The last gear in a robot vacuum's brush drive must also carry and turn one end of the brush. Positions are along its axis from the gearbox's inner face, positive away from the brush, in mm.
- Mating gear: 48 teeth, module 0.6, 20°, profile shift -0.3, z 6.8 to 10.8, centre distance 19.8.
- Bearing: 8 x 12 x 3.5, from z -2.3 to 1.2.
- Cover: a fixed 3 mm pin reaches in to z 6.8; the boss round it ends at z 11.4.
- Brush: a square socket, 5.8 across at its mouth and 6 deep, with 0.6° of draft a side, slides on from the inboard side until its mouth stands at z -5, and is removed by the owner.
- Housing radius round the teeth: 6.6.
- 0.04 N·m at 1,250 rpm; 0.15 N·m in a jam.
- Dust and hair nearby. 50,000 a year.

Gear, journal and coupling are one acetal moulding, so no joint has to carry the torque. Acetal also runs on the cover's pin without a bush.

The centre distance fixes 18 teeth: 0.6 x (18 + 48) / 2 = 19.8. A shift of +0.3 balances the mating gear's and thickens the small gear's roots. The tips reach radius 6.18, 0.4 inside the housing. The teeth are 4.4 wide, against the mate's 4. In a jam they carry 0.15 / 0.0054 = 28 N.

The journal is 8.04 across, a light press in the bearing, with a shoulder at z 1.2. Beyond the journal's lead-in stands a 5.5 square peg, 6.1 long with rounded corners and drafted to 5.36 at its tip. The brush slides 4 onto it with 0.36 of play, and the tip ends 2 short of the socket's floor.

A 3.15 hole runs right through. It takes the cover's pin at one end and evens the wall at the other, though it leaves only about 0.9 at the peg's tip; the jam torque there needs a test.

CAD program (CadQuery, mm):

```python
"""Drive gear."""

from math import acos, cos, degrees, pi, radians, sin, tan
import cadquery as cq

LEAST_DRAFT = 0.6
MODULE = 0.6
SHIFT = 0.3
BACKLASH = 0.06
DRIVE_TEETH = 18
GEAR_W = 4
LAYER_Z = (2.3, 6.8, 11.3)
DRIVE_PEG = 5.5


def polar(r, angle):
    return r * cos(radians(angle)), r * sin(radians(angle))


def root_radius(d, length):
    """The root radius of a drafted boss or cored hole, d across at its tip."""
    return d / 2 + length * tan(radians(LEAST_DRAFT))


def turned(*profile):
    """Revolves a profile of (r, z) about z."""
    return cq.Workplane("XZ").polyline(profile).close().revolve(360, (0, 0), (0, 1))


def teeth(count, shift, z):
    """An involute gear's outline at height z, 20 degrees, with a tooth on +x."""
    pitch_r = MODULE * count / 2
    base_r, tip_r, root_r = pitch_r * cos(radians(20)), pitch_r + MODULE * (1 + shift), pitch_r - MODULE * (1.25 - shift)
    involute = lambda r: tan(acos(base_r / r)) - acos(base_r / r)
    thick = MODULE * (pi / 2 + 2 * shift * tan(radians(20))) - BACKLASH
    half = lambda r: degrees(thick / 2 / pitch_r + involute(pitch_r) - involute(max(r, base_r)))
    mid_r = (max(root_r, base_r) + tip_r) / 2
    s = cq.Workplane("XY", origin=(0, 0, z)).moveTo(*polar(root_r, -half(root_r)))
    for k in range(count):
        a, b = 360 * k / count, 360 * (k + 1) / count
        s = (
            s.threePointArc(polar(mid_r, a - half(mid_r)), polar(tip_r, a - half(tip_r)))
            .lineTo(*polar(tip_r, a + half(tip_r)))
            .threePointArc(polar(mid_r, a + half(mid_r)), polar(root_r, a + half(root_r)))
        )
        if k < count - 1:
            s = s.lineTo(*polar(root_r, b - half(root_r)))
    return s.close()


DRIVE_BEARING = (8, 12, 3.5)
DRIVE_BEARING_Z = -2.3

shoulder = DRIVE_BEARING_Z + DRIVE_BEARING[2]
gear_z = LAYER_Z[1]
top = gear_z + GEAR_W + 0.4
bottom = -9

gear = teeth(DRIVE_TEETH, SHIFT, gear_z).extrude(top - gear_z)

shaft = turned(
    (0, DRIVE_BEARING_Z - 0.6),
    (3.6, DRIVE_BEARING_Z - 0.6),
    (4.02, DRIVE_BEARING_Z),
    (4.02, shoulder),
    (8.9 / 2, shoulder),
    (root_radius(8.9, gear_z - shoulder), gear_z),
    (0, gear_z),
)

drive_peg = (
    cq.Workplane(cq.Plane((0, 0, DRIVE_BEARING_Z), (1, 0, 0), (0, 0, -1)))
    .placeSketch(cq.Sketch().rect(DRIVE_PEG, DRIVE_PEG).vertices().fillet(1))
    .extrude(DRIVE_BEARING_Z - bottom, taper=LEAST_DRAFT)
)

bore = turned(
    (0, bottom),
    (root_radius(3.15, gear_z - bottom), bottom),
    (3.15 / 2, gear_z),
    (root_radius(3.15, top - gear_z), top),
    (0, top),
)

result = gear.union(shaft).union(drive_peg).cut(bore)
```
